This adjuster sets how fast trapped air escapes from a cylinder's end cushion. Heights are from its valve seat, the sharp edge of a 2 mm hole.

Above the seat is a 6 mm bore, 5.5 mm high. Air enters it from the side through a 1.6 mm hole centred 0.9 mm up. Above the bore sits a fixed stainless steel sleeve, 6.5 mm long, with an M5x0.5 thread right through; its top is the outer face, 12 mm up. The needle is put into the sleeve from below.

It must go from shut to fully open in at least two turns, stay inside the outer face, keep its setting, and be unable to leave through the sleeve. A 4 x 1 O-ring seals it in the bore. Air pressure is 12 bar, with brief peaks near 35 bar. Setting takes about 0.1 N m with a common hexagon key, 0.5 N m at most. Annual quantity: 100,000.

Fine setting needs a slim cone and a fine thread. The cone widens by 0.5 mm in diameter per millimetre, from 1.2 mm at the tip to 2.75 mm, so it still closes the 2 mm seat after some bedding in.

A 5.8 mm collar carries the O-ring. Its groove is 4.4 mm across, leaving 0.8 mm for the 1 mm cord: a 20% squeeze that seals, and whose friction holds the setting. The collar's top is 4.0 mm above the seat when shut. It meets the sleeve after 1.5 mm, or three turns, and cannot pass the M5 thread.

When shut, 3.5 mm of thread is engaged and the top is 3 mm below the outer face; fully open it is still 1.5 mm below.

I turn it from C360 brass, which cuts cleanly at this size and runs well in a steel thread. The 2 mm hexagon socket is broached 3 mm deep, over a 3.5 mm drilling that gives the chips room.

The part in CadQuery (millimetres):

```python
"""Needle. Cone, collar with O-ring groove, and a threaded stem with a key socket."""

from math import cos, radians, tan

import cadquery as cq

WIDTH = 45
SEAT_D = 2
SEAT_Y = 10.5
TOP = WIDTH / 2
FIT = 0.04
NEEDLE_D = 5
SLEEVE_L = 6.5
NEEDLE_LIFT = 1.5
NEEDLE_NECK_D = 4.3
NEEDLE_NECK = 1
NEEDLE_ENGAGED, NEEDLE_EDGE = 3.5, 0.35  # thread in the sleeve when it is shut
CONE_TIP_D, CONE_SLOPE = 1.2, 0.25
GLAND_D, GLAND_L, GLAND_STOP, GLAND_GROOVE_D, GLAND_GROOVE_W = 5.8, 2.5, 0.8, 4.4, 1.3
KEY_AF, KEY_DEPTH, KEY_DRILL_DEPTH = 2, 3, 3.5  # for a 2 mm hexagon key, ISO 2936
GLAND_TOP = TOP - SLEEVE_L - SEAT_Y - NEEDLE_LIFT
GLAND_FOOT, GROOVE_TOP = GLAND_TOP - GLAND_L, GLAND_TOP - GLAND_STOP
NEEDLE_TOP = GLAND_TOP + NEEDLE_LIFT + NEEDLE_ENGAGED
CONE_TIP, CONE_D = (CONE_TIP_D - SEAT_D) / 2 / CONE_SLOPE, SEAT_D + 2 * GLAND_FOOT * CONE_SLOPE


def slope(degrees):
    return tan(radians(degrees))


def turned(points):
    """A solid turned about the z axis from (diameter, z) points."""
    profile = [(d / 2, z) for d, z in points]
    return cq.Workplane("XZ").polyline(profile).close().revolve(360, (0, 0), (0, 1))


def drilled(d, depth, mouth=0.0):
    """A hole down from z = mouth that ends in a 118 degree drill point."""
    bottom = mouth - depth
    return turned([(0, bottom - d / 2 / slope(59)), (d, bottom), (d, mouth), (0, mouth)])


needle = turned(
    [
        (0, CONE_TIP),
        (CONE_TIP_D, CONE_TIP),
        (CONE_D, GLAND_FOOT),
        (GLAND_D, GLAND_FOOT),
        (GLAND_D, GROOVE_TOP - GLAND_GROOVE_W),
        (GLAND_GROOVE_D, GROOVE_TOP - GLAND_GROOVE_W),
        (GLAND_GROOVE_D, GROOVE_TOP),
        (GLAND_D, GROOVE_TOP),
        (GLAND_D, GLAND_TOP),
        (NEEDLE_NECK_D, GLAND_TOP),
        (NEEDLE_NECK_D, GLAND_TOP + NEEDLE_NECK),
        (NEEDLE_D, GLAND_TOP + NEEDLE_NECK),
        (NEEDLE_D, NEEDLE_TOP - NEEDLE_EDGE),
        (NEEDLE_D - 2 * NEEDLE_EDGE, NEEDLE_TOP),
        (0, NEEDLE_TOP),
    ]
)
needle = needle.cut(drilled(KEY_AF, KEY_DRILL_DEPTH, NEEDLE_TOP))
socket = (
    cq.Workplane("XY")
    .workplane(offset=NEEDLE_TOP)
    .polygon(6, (KEY_AF + FIT) / cos(radians(30)))
    .extrude(-KEY_DEPTH)
)

result = needle.cut(socket)
```
